Inside a robot's elbow, a spur pair drives the hollow input sleeve of a reducer. We need the larger gear. Distances are from the sleeve's end face, backward.

- Sleeve: 90 mm outside, 66 inside, with eight M5 threads on a 79 mm circle in its end.
- Pinion: module 2, 30 teeth, 20 degrees, 120 mm from the sleeve's axis. Its teeth begin 23 mm behind the end face and run forward past it.
- A 60 mm cable tube passes through the middle and must not be touched.
- Peak torque is 83 Nm, at up to 800 rpm, in both directions.
- The gear room is 193 mm across; its floor is 27 mm behind the end face.
- It runs in grease. 60 a year.

Centre distance and pinion fix the teeth: 2 × 120 / 2 − 30 = 90, a ratio of 3:1. Over the tips the wheel is 184 mm, which leaves 4.5 mm all round in the gear room.

The peak torque pulls 83 / 0.09 = 922 N at the pitch circle. Over a 24 mm face that is about 43 MPa at the tooth root, so wear counts and not strength. I turn and hob it from 16MnCr5 and case-harden the teeth.

A recess 90 mm across and 3 mm deep, ground after hardening, slips over the sleeve's end and centres the wheel. The other 21 mm of its width lie behind the end face, 6 mm clear of the floor. Eight M5 screws clamp it, with heads sunk 6 mm so that nothing stands out toward the floor. The 66 mm bore matches the sleeve and clears the cable tube by 3 mm all round.

The part in build123d (millimetres):

```python
"""Roll wheel. Its rear face is z = 0, 21 behind the sleeve's end face, and z runs forward."""

import math
from typing import NamedTuple
from build123d import *

EDGE = 0.5  # lead-in chamfer of turned steps and bores, and the break of milled edges
DRILL_POINT = 118
PITCH = {3: 0.5, 4: 0.7, 5: 0.8, 6: 1, 8: 1.25, 10: 1.5, 12: 1.75, 16: 2, 20: 2.5}
CLEARANCE = {3: 3.4, 4: 4.5, 5: 5.5, 6: 6.6, 8: 9, 10: 11, 12: 13.5, 16: 17.5}
COUNTERBORE = {3: 6.5, 4: 8, 5: 10, 6: 11, 8: 15, 10: 18, 12: 20, 16: 26}
BACKLASH = 0.16
ROLL_MODULE = 2
ROLL_TEETH = (30, 90)
ROLL_INPUT, ROLL_WHEEL_X, ROLL_WHEEL_FACE = (90, 66, 201), 180, 24
FLIP = Rot(180, 0, 0)


def polar(radius, degrees):
    return radius * math.cos(math.radians(degrees)), radius * math.sin(math.radians(degrees))


def ring(diameter, count, start=None):
    """Points on a bolt circle; they straddle the x axis unless start says otherwise."""
    return [polar(diameter / 2, (180 / count if start is None else start) + 360 * k / count) for k in range(count)]


def level(z, frame=Location(), down=False):
    """The face at height z of a frame; one that looks down keeps x and turns y over."""
    return Plane(frame * Pos(0, 0, z) * (FLIP if down else Location()))


def tan(degrees):
    return math.tan(math.radians(degrees))


class Holes(NamedTuple):
    """Like holes in one face, whose z points out of the metal."""

    name: str
    face: Plane
    points: list
    d: float
    depth: float
    fit: str = "drilled"  # or "tapped", "reamed"
    through: bool = True
    seat: tuple = None  # counterbore: diameter, depth
    fine: float = None
    edge: float = 0  # the chamfer of its mouth

    @property
    def mouth_d(self):
        return (self.seat[0] if self.seat else self.d) + 2 * self.edge

    @property
    def pitch(self):
        return self.fine or PITCH.get(self.d, 0)

    @property
    def drill_d(self):
        return {"drilled": self.d, "reamed": self.d - 0.3, "tapped": round(self.d - self.pitch + 0.01, 1)}[self.fit]

    @property
    def finish_depth(self):
        """How deep the tap or reamer goes."""
        return self.depth + self.through * (2.2 * self.pitch if self.fit == "tapped" else 1)

    @property
    def drill_depth(self):
        """To the end of the drill's full diameter."""
        return self.finish_depth + (2 * self.pitch if self.fit == "tapped" else 0.5 * (self.fit == "reamed"))

    @property
    def drill_tip(self):
        return self.drill_depth + self.drill_d / 2 / tan(DRILL_POINT / 2)

    def mouths(self, frame=Location()):
        return [frame * Location(self.face) * Pos(*p) for p in self.points]

    def heads(self, frame=Location()):
        return [at * Pos(0, 0, -self.seat[1] if self.seat else 0) for at in self.mouths(frame)]

    def threads(self):
        return [thread(at, self.d, self.depth, pitch=self.pitch) for at in self.mouths()]


def clear(name, face, points, size, depth, sunk=0):
    return Holes(name, face, points, CLEARANCE[size], depth, seat=(COUNTERBORE[size], sunk) if sunk else None)


def thread(at, d, length, male=False, pitch=None):
    """A thread that runs down from a place."""
    return {"male": male, "d": d, "pitch": pitch or PITCH[d], "from": point(at), "to": point(at * Pos(0, 0, -length))}


def point(at):
    return [round(v, 4) for v in at.position]


def half_section(points):
    """A closed outline of (radius, z), to be revolved about Z."""
    with BuildSketch(Plane.XZ) as section:
        with BuildLine():
            Polyline(*[p for p, q in zip(points, points[1:] + points[:1]) if math.dist(p, q) > 1e-6], close=True)
        make_face()
    return section.sketch


def drill(*groups):
    """Cuts the holes into the piece in hand."""
    for h in groups:
        mouth = [(h.mouth_d / 2, 0), (h.mouth_d / 2 - h.edge, -h.edge)]
        seat = [(h.seat[0] / 2, -h.seat[1]), (h.d / 2, -h.seat[1])] if h.seat else []
        outline = [(0, 0), *mouth, *seat, (h.d / 2, -h.finish_depth), (h.drill_d / 2, -h.finish_depth), (h.drill_d / 2, -h.drill_depth), (0, -h.drill_tip)]
        cutter = Solid.revolve(half_section(outline).face(), 360, Axis.Z)
        add([cutter.moved(at) for at in h.mouths()], mode=Mode.SUBTRACT)


def stepped(steps, inside=False):
    """The (radius, z) outline of turned steps (diameter, from, to), rising in z, each outer corner chamfered."""
    side, points = -1 if inside else 1, []
    for k, (d, z0, z1) in enumerate(steps):
        for end, near in ((0, k - 1), (1, k + 1)):
            rise = side * (d - steps[near][0]) / 2 if 0 <= near < len(steps) else 2 * EDGE
            c = max(0, min(EDGE, rise / 2)) if d else 0
            corner = [(d / 2 - side * c, z0), (d / 2, z0 + c)] if end == 0 else [(d / 2, z1 - c), (d / 2 - side * c, z1)]
            points += corner if c else corner[:1]
    return points


def turned(outside, inside=None):
    """The half section of a round piece."""
    return half_section(stepped(outside) + stepped(inside or [(0, outside[0][1], outside[-1][2])], True)[::-1])


def gear_outline(module, teeth, backlash=BACKLASH):
    """Involute teeth of 20 degrees, the first on +x."""
    pitch = module * teeth / 2
    base, tip, root = pitch * math.cos(math.radians(20)), pitch + module, pitch - 1.25 * module
    start = max(base, root)
    radii = (start, (start + tip) / 2, tip)
    edges = []
    for k in range(teeth):
        a = 360 * k / teeth
        rising, falling = ([polar(r, a + side * flank(r, module, teeth, backlash)) for r in radii] for side in (-1, 1))
        foot = flank(start, module, teeth, backlash)
        edges += [Edge.make_three_point_arc(*rising), Edge.make_three_point_arc(rising[2], polar(tip, a), falling[2]), Edge.make_three_point_arc(*falling[::-1])]
        edges.append(Edge.make_three_point_arc(polar(root, a + foot), polar(root, a + 180 / teeth), polar(root, a + 360 / teeth - foot)))
        if start > root:
            edges += [Edge.make_line(polar(root, a - foot), rising[0]), Edge.make_line(falling[0], polar(root, a + foot))]
    return Face(Wire(edges))


def flank(r, module, teeth, backlash):
    """Half a tooth's thickness at radius r, in degrees."""
    pitch = module * teeth / 2
    involute = lambda radius: math.tan(a := math.acos(min(1, pitch * math.cos(math.radians(20)) / radius))) - a
    return math.degrees((math.pi * module / 2 - backlash) / (2 * pitch) + involute(pitch) - involute(r))


def hob(module, teeth, z0, z1):
    """Cuts the tooth gaps into the blank in hand."""
    gaps = Face.make_rect(2 * module * teeth, 2 * module * teeth) - gear_outline(module, teeth)
    extrude(gaps.moved(Pos(0, 0, z0)), amount=z1 - z0, dir=(0, 0, 1), mode=Mode.SUBTRACT)


ROLL_WHEEL_STEPS = [(ROLL_MODULE * (ROLL_TEETH[1] + 2), 0, ROLL_WHEEL_FACE)]
ROLL_WHEEL_BORE = [(ROLL_INPUT[1], 0, ROLL_INPUT[2] - ROLL_WHEEL_X), (ROLL_INPUT[0], ROLL_INPUT[2] - ROLL_WHEEL_X, ROLL_WHEEL_FACE)]
ROLL_WHEEL_HOLES = clear("screws", level(0, down=True), ring(79, 8), 5, ROLL_WHEEL_FACE, 6)

with BuildPart() as wheel:
    revolve(turned(ROLL_WHEEL_STEPS, ROLL_WHEEL_BORE), Axis.Z)
    hob(ROLL_MODULE, ROLL_TEETH[1], 0, ROLL_WHEEL_FACE)
    drill(ROLL_WHEEL_HOLES)

result = wheel.part
```
